Under each wing of a twin-motor drone, a speed controller lies in a bay behind the motor. This part closes the bay from below.
- Bay, in mm, x aft from the drone's nose: x 382 to 450, 44 wide, with straight walls and no ledge up to its roof, 21 above the motor axis. The cover's inner face lies 24 below that axis.
- The outside continues the nacelle: an elliptical underside, 44 to 45 below the axis from x 382 to 410 and 37.5 at x 450, with half widths of 35 and 30.
- The controller, 48 × 26 × 10, lies against the bay's roof from x 394 to 442.
- Cooling air enters at the front through a ring of about 320 mm² round the motor, and must leave after passing the controller.
- It comes off for service without tools, and carries only air loads.
- Two per drone, 4,000 a year; one version for both sides is preferred.

Nothing but air presses on this cover in flight, so it is a plain block of moulded foam, 21 mm thick at its deepest. It ends at x 442, where it is nearly 16 mm thick in the middle and nearly 5 mm at the corners. If it filled the bay's whole length, its rear corners would be only about 2 mm thick, too thin for the foam's beads to fill soundly. Its flat inner face is the mould's parting plane. It is 0.3 mm smaller than the bay in front and on each side, and is held by tape, which peels off for service. Moulded foam varies by some 0.3 mm, so with a gap of 0.05 mm some covers would jam.

Between the bay's straight walls, nothing but the tape stops a hand that grips the nacelle from pushing the cover in towards the controller. Before the wing's moulds are made, its designer is asked for a ledge 3 mm wide on each side of the bay, from x 382 to 442, 24 mm below the motor axis. The wall above each ledge is to be as thick as the ledge, so that the foam still leaves the mould; 38 mm remains for the controller's 26. On the side towards the fuselage, the bay's wall behind x 420 belongs to the spar cover, a separate piece glued into the wing, so that part of the ledge is asked of the spar cover's designer. If the ledges ended at x 420, a push on the cover's last 22 mm could tip it in. The cover's inner face is drawn to rest on them, on 2.7 mm of each.

The one real choice is the air outlet. The cover ends level with the controller's rear end, which leaves an untaped slot of 8 × 44 mm behind it, about 350 mm². All the air passes the controller's full 48 mm before it leaves. A hole 30 mm square in the cover, ending at x 442, would have 900 mm², but it would lie under the controller's rear 30 mm, and air could leave after passing only the first 18 mm. The slot has its price: it is only 10% larger than the ring round the motor, so at the same pressure ring and slot together pass about a fifth less air than the ring and that hole would.

The nacelle is symmetrical about its upright centre plane, so one mould serves both wings.

The model, in FreeCAD:

```python
"""Nacelle cover, drawn in place under the right wing: x runs aft from the drone's nose, y to the right from its centre plane, z up. The motor axis is at y = 257, z = 124."""

import math
import FreeCAD as App
import Part
from FreeCAD import Vector

NACELLE_Y, NACELLE_Z, MOUTH_X = 257, 124, 324
NACELLE = [(MOUTH_X, 27, 27, 28), (345, 32, 33, 38), (375, 35, 37, 44), (410, 35, 39, 45), (445, 31, 38, 39), (480, 23, 31, 25), (520, 10, 14, 5)]
COVER_GAP = 0.3  # moulded foam varies by as much
ESC_BAY = (382, 450)
ESC_HALF = 22
ESC_BAY_Z = (100, 145)
AIR_SLOT = 8  # left open behind the cover


def along(rows, x):
    """The row at x, on smooth curves through the given rows."""
    k = max([0, *(i for i in range(len(rows) - 1) if rows[i][0] <= x)])
    steps = [b[0] - a[0] for a, b in zip(rows, rows[1:])]
    rates = [[(v - u) / h for u, v in zip(a, b)] for a, b, h in zip(rows, rows[1:], steps)]
    slopes = [rates[0], *([(p * j + q * h) / (h + j) if p * q > 0 else 0 for p, q in zip(a, b)] for a, b, h, j in zip(rates, rates[1:], steps, steps[1:])), rates[-1]]
    t, h = (x - rows[k][0]) / steps[k], steps[k]
    return [(1 + 2 * t) * (1 - t) ** 2 * a + t * (1 - t) ** 2 * h * p + t * t * (3 - 2 * t) * b + t * t * (t - 1) * h * q
            for a, b, p, q in zip(rows[k], rows[k + 1], slopes[k], slopes[k + 1])]


def arch(x, y, z, half, rise, fullness=2):
    """Half of a superellipse across x, from side to side over its crown."""
    def point(turn):
        c, s = math.cos(turn), math.sin(turn)
        r = (abs(c) ** fullness + abs(s) ** fullness) ** (-1 / fullness)
        return Vector(x, y + half * r * c, z + rise * r * s)
    way = Vector(0, 0, rise * math.pi / 14)
    curve = Part.BSplineCurve()
    curve.interpolate(Points=[point(k * math.pi / 14) for k in range(15)],
                      Parameters=[float(k) for k in range(15)],
                      InitialTangent=way, FinalTangent=way * -1)
    return curve.toShape()


def nacelle():
    rings = []
    for k in range(12):
        x, half, above, below = along(NACELLE, MOUTH_X + (NACELLE[-1][0] - MOUTH_X) * k / 11)
        rings.append(Part.Wire([arch(x, NACELLE_Y, NACELLE_Z, half, above), arch(x, NACELLE_Y, NACELLE_Z, half, -below)]))
    return Part.makeLoft(rings, True, False, False, 8)


# The bay's rear end, which the cover leaves open, starts level with the controller's rear end.
front, rear = ESC_BAY[0] + COVER_GAP, ESC_BAY[1] - AIR_SLOT
half_width = ESC_HALF - COVER_GAP
esc_bay = Part.makeBox(rear - front, 2 * half_width, ESC_BAY_Z[0] - 60,
                       Vector(front, NACELLE_Y - half_width, 60))

result = nacelle().common(esc_bay)
Part.show(result)
```
